The robot's brush is 1,100 mm wide and needs water along its whole front. This pipe distributes it and also forms the front edge of the sheet hood over the brush.

Datum: the pipe's axis at mid-width. The hood's two end cheeks are welded on; each has a Ø32 hole, and their outer faces are at ±553.7. An inlet boss with an 11.8 bore is welded on top in the middle. Bought screw plugs, M27 × 2 and 16 long, close the ends on flat rings. The nozzles are bought too: R1/8 thread, 110° flat fan, 5.5 L/min each at 10 bar. The glass is 152 below, and the bristles reach 5 ahead of the axis.

Supply is 22 L/min at up to 10 bar. Hood and cheeks are 5052 sheet, coated after welding. 400 a year.

The cheeks fix the outside at 32 mm and the plugs fix the bore: 25 mm is the tapping size for M27 × 2. That makes it a plain 32 × 3.5 mm tube, sawn to 1,107.3 mm so its ends are flush with the cheeks. In 6061-T6 it can be welded to the sheet. The ends are tapped only after welding, because the cheek welds lie over those threads.

Pressure is no problem: at the threaded ends, where 2.5 mm of wall remains, 10 bar gives 1 × 13.5 / 2.5 = 5.4 MPa. Half the flow goes each way at under 0.4 m/s, so all nozzles see nearly the same pressure.

The supply feeds four nozzles. They stand 300 mm apart, at ±150 and ±450 mm, and point forward and 40° down, so the water lands ahead of the bristles. Each fan is about 590 mm wide at the glass, so neighbours overlap. The 3.5 mm wall gives the R1/8 threads nearly four turns.

CAD program (build123d, mm):

```python
"""Spray pipe."""

import math
from build123d import *

PLATE = 2.66
G18 = (9.73, 0.907)
HOOD_Y = 551
PIPE_D = 32
PIPE_WALL = 3.5
PIPE_Y = HOOD_Y + PLATE
NOZZLE_PITCH = 300
NOZZLE_DIP = 40
PIPE_PLUG = (27, 2)
PLUG_THREAD = 19
BOSS_BORE = 11.8
X, Y, Z = Vector(1, 0, 0), Vector(0, 1, 0), Vector(0, 0, 1)
SIDES = (-1, 1)  # right, left
DOWN = (Align.CENTER, Align.CENTER, Align.MAX)
SIDE_VIEW = Plane.XZ  # sketches in x and z; its normal is -y


def at(origin, z=Z, x=None):
    """A place whose z axis points along z."""
    return Location(Plane(origin, x_dir=x or (Y if abs(z.X) > 0.99 else (X - z * z.X).normalized()), z_dir=z))


def up(height, turn=0):
    return Location((0, 0, height), (0, 0, turn))


def holes(d, places, depth):
    """Holes from each place, against its z axis."""
    with Locations(*places):
        Cylinder(d / 2, depth, align=DOWN, mode=Mode.SUBTRACT)


NOZZLE_WAY = Vector(math.cos(math.radians(NOZZLE_DIP)), 0, -math.sin(math.radians(NOZZLE_DIP)))
NOZZLES = [at(NOZZLE_WAY * (PIPE_D / 2) + Y * ((k - 1.5) * NOZZLE_PITCH), NOZZLE_WAY) for k in range(4)]  # on the pipe


def pipe_ends():
    return [at((0, s * PIPE_Y, 0), s * Y) for s in SIDES]


with BuildPart() as pipe:
    with BuildSketch(SIDE_VIEW):
        Circle(PIPE_D / 2)
        Circle(PIPE_D / 2 - PIPE_WALL, mode=Mode.SUBTRACT)
    extrude(amount=PIPE_Y, both=True)
    holes(PIPE_PLUG[0], pipe_ends(), PLUG_THREAD)
    holes(G18[0], NOZZLES, PIPE_D / 2)
    holes(BOSS_BORE, [up(PIPE_D / 2)], PIPE_D / 2)

result = pipe.part
```
